We need a bearing plate for a small robot's forearm, ten a year. All sizes are from the roll axis, seen along it.

The bearing is a flanged ball bearing, 13 mm outside and 5 wide overall, with a flange 15 across and about 1 thick on its rear end. It takes about 2.5 N across the axis and 1.1 N along it. A collar on the shaft turns 1 mm in front of your plate's front face.

A 5 mm acrylic side plate has its inner face 11.6 mm to one side; you may cut into it. The frame's top edge is 11 mm above the axis, and a brace meets your rear face there. The elbow axis is 31 mm below the roll axis and 41 behind your front face. An upper arm 50 wide swings about it, 78° each way from square, and must not touch. Two flat servo leads, 3.3 x 1.1 each, run forward along the side plate.

With 2.5 N on it, the plate needs little strength, but the bearing needs a true seat. I laser-cut 5 mm acrylic and ream the bore in a jig to 13.03 mm. Laser cutting leaves tension in the edges, and adhesive would craze them, so I anneal the plate for two hours at 80 °C before any touches it. The bearing is bonded in with epoxy, because a press fit would leave the sheet under lasting tension and craze it.

The bearing goes in from behind until its flange stops on the plate. Its body is about 4 mm long, so it ends about 1 mm inside the front face, clear of the collar. A 0.3 mm chamfer on the rear edge of the bore leads it in.

The plate is 26 wide and reaches 11 mm above and below the axis, which leaves 4.5 mm of sheet round the bore at the least. With that lower edge it would meet the upper arm at about 82°, past the 78° asked. A 10 mm tab locates it in the side plate, and a 3 x 4 notch in the lower corner guides the two leads.

CAD program (build123d, mm):

```python
"""Box front."""

from types import SimpleNamespace
from build123d import *

THICK = 5
CORNER = 1.5  # radius of the plates' free corners
M3, M2 = 3, 2
STANDARD = SimpleNamespace(  # standard-size hobby servo, 25-tooth spline
    length=40.4, width=20, ears=54.5, ear_t=2.5, hole_pitch=49.5, hole_rows=(-5, 5), hole=4.4, up=10, down=26.7, nose=10.1,
    boss=13, boss_h=1.6, cover=10, spline=5.9, teeth=25, spline_h=3.8, screw=M3, wire=1.3,
    hub=9, arms=4, reach=15, arm_w=6, arm_t=2.5, horn_r=11.5, spare_r=(6.5, 9), rib=1.5, boot=1.5)
MICRO = SimpleNamespace(  # 9 g micro servo, 21-tooth spline
    length=22.8, width=12.2, ears=32.3, ear_t=2.5, hole_pitch=27.8, hole_rows=(0,), hole=2.2, up=6.8, down=15.9, nose=6.1,
    boss=11.6, boss_h=4, cover=5.6, spline=4.8, teeth=21, spline_h=3, screw=M2, wire=1.1,
    hub=6.8, arms=2, reach=7.5, arm_w=4.4, arm_t=1.5, horn_r=5.5, spare_r=(), rib=0, boot=0)
HORN_CAP = 1.2  # a horn's wall over the spline's end
for servo in (STANDARD, MICRO):
    servo.middle = servo.nose - servo.length / 2
    servo.tip = servo.up + servo.boss_h + servo.spline_h
    servo.face = servo.tip + HORN_CAP  # the horn's outer face
    servo.ear_holes = [(servo.middle + side * servo.hole_pitch / 2, y) for side in (-1, 1) for y in servo.hole_rows]
SMALL_EDGE = 0.3
CHEEK_X = 13  # far face of the plate that holds the shoulder servo, whose ears lie on it
ARM_X = CHEEK_X + STANDARD.ear_t - STANDARD.face  # the upper arm's far face
BOX_X = ARM_X + STANDARD.ear_t - STANDARD.face  # the side plate's inner face
BOX_TOP = 42
BOX_FLOOR = 20
BOX_TAB = 10
FRONT_PLATE_W = 26
LEAD_NOTCH_W, LEAD_NOTCH_H = 3, 4  # in both end plates: holds the wrist's two leads against the side plate, away from the upper arm
ROLL_X, ROLL_V = ARM_X - THICK / 2, 31  # over the middle of the upper arm
BEARING_D = 13
BEARING_SEAT = BEARING_D + 0.03  # reamed, and the bearing bonded in before the shaft comes: a press fit would craze the sheet


def patch(x0, x1, y0, y1, mode=Mode.ADD):
    """A rectangle between its edges."""
    with Locations(((x0 + x1) / 2, (y0 + y1) / 2)):
        Rectangle(abs(x1 - x0), abs(y1 - y0), mode=mode)


def holes(places, d):
    with Locations(*places):
        Circle(d / 2, mode=Mode.SUBTRACT)


def round_off(sketch, corners, radius=CORNER):
    fillet([sketch.vertices().sort_by_distance((x, y, 0))[0] for x, y in corners], radius)


def box_end(sketch, width):
    """An end plate of the box about the roll axis, with its tab for the side plate and the notch for the leads."""
    near, low, high = BOX_X - ROLL_X, BOX_FLOOR - ROLL_V, BOX_TOP - ROLL_V
    patch(near, near + width, low, high)
    round_off(sketch, [(near + width, low), (near + width, high)])
    patch(near - THICK, near, -BOX_TAB / 2, BOX_TAB / 2)
    patch(near, near + LEAD_NOTCH_W, low, low + LEAD_NOTCH_H, Mode.SUBTRACT)


with BuildPart() as plate:
    with BuildSketch() as outline:
        box_end(outline, FRONT_PLATE_W)
        holes([(0, 0)], BEARING_SEAT)  # seat of bearing F686
    extrude(amount=THICK)
    chamfer(plate.faces().sort_by(Axis.Z)[0].inner_wires()[0].edges(), SMALL_EDGE)

result = plate.part
```
